- Top arm of a cable exercise machine: it carries three pulleys in line and hides the cable between them.
- Datum: its front end and its underside. It rests on an upright 335 mm back; at 825 mm its rear end is welded to the face of a cross tube that stands on two rods.
- Pulleys: 90 mm across and 22 mm wide, with axles 75, 459 and 811 mm back and 20 mm up. They go in from below. Each axle sits in bushes with 15.6 mm spigots, made for a 50 mm wide housing.
- Cable: 5 mm thick, pulled with 530 N. It leaves downwards at each pulley, at a slant at some, and must never leave its groove.
- Indoor use; 2,000 a year.

A closed tube carries the axles on both sides and covers the cable, so I use 50 x 70 x 2 mm steel tube, sawn, slotted, drilled and powder-coated.

The height follows from the cable. The rims reach 65 mm above the underside; 3 mm of air and 2 mm of roof make 70 mm. The air is less than the cable's 5 mm, so the roof keeps it in the groove.

Three slots in the floor, 28 mm wide and 112 mm long, let the pulleys in. Each is shifted 5 mm from its axle towards the side where the cable slants out. The rear one runs out through the end, because that pulley reaches into the cross tube.

The axle holes are 16 mm, for the bushes. The front overhang bends the beam with about 133 N m where it meets the upright, which gives under 15 MPa in the full section.

The model, in CadQuery:

```python
"""Beam. Its front end is at x = 0 and its underside at z = -35; the constants count x from the upright and z from the floor."""

import cadquery as cq

TUBE = 50
BEAM_H = 70
CORNER = 4
WALL = 2
HALF = TUBE / 2
BUSH_HOLE = 16
REAR_X = 515
BEAM_Z = 1990
BEAM_X = -335
BEAM_L = REAR_X - HALF - BEAM_X
TOP = BEAM_Z + BEAM_H
PULLEY_D = 90
WRAP_R = 39
SLOT_L, SLOT_W, SLOT_LEAD = 102, 28, 10
RIM_GAP = 3  # under the beam's roof: less than the cable, which so can't leave its groove
HIGH_Z = TOP - WALL - RIM_GAP - PULLEY_D / 2
PULLEYS = {
    "front pulley": (-260, HIGH_Z),
    "middle pulley": (124, HIGH_Z),
    "rear pulley": (REAR_X - WRAP_R, HIGH_Z),
}
FRONT_P, MIDDLE_P, REAR_P = PULLEYS.values()
BEAM_SLOTS = [x + s * SLOT_LEAD / 2 - BEAM_X for (x, _), s in [(FRONT_P, -1), (MIDDLE_P, 1), (REAR_P, -1)]]  # each is longer where the cable slants out


def box_tube(length, w=TUBE, h=TUBE):
    outer = cq.Workplane("YZ").rect(w, h).extrude(length).edges("|X").fillet(CORNER)
    inner = (
        cq.Workplane("YZ")
        .rect(w - 2 * WALL, h - 2 * WALL)
        .extrude(length)
        .edges("|X")
        .fillet(CORNER - WALL)
    )
    return outer.cut(inner)


def holes(plane, points, d, both=True):
    """Drills from the middle of a tube through both walls, or through one."""
    return cq.Workplane(plane).pushPoints(points).circle(d / 2).extrude(BEAM_H, both=both)


slots = (
    cq.Workplane("XY")
    .pushPoints([(x, 0) for x in BEAM_SLOTS])
    .slot2D(SLOT_L + SLOT_LEAD, SLOT_W)
    .extrude(-BEAM_H)
)

result = (
    box_tube(BEAM_L, TUBE, BEAM_H)
    .cut(holes("XZ", [(x - BEAM_X, z - BEAM_Z - BEAM_H / 2) for x, z in (FRONT_P, MIDDLE_P, REAR_P)], BUSH_HOLE))
    .cut(slots)
)
```
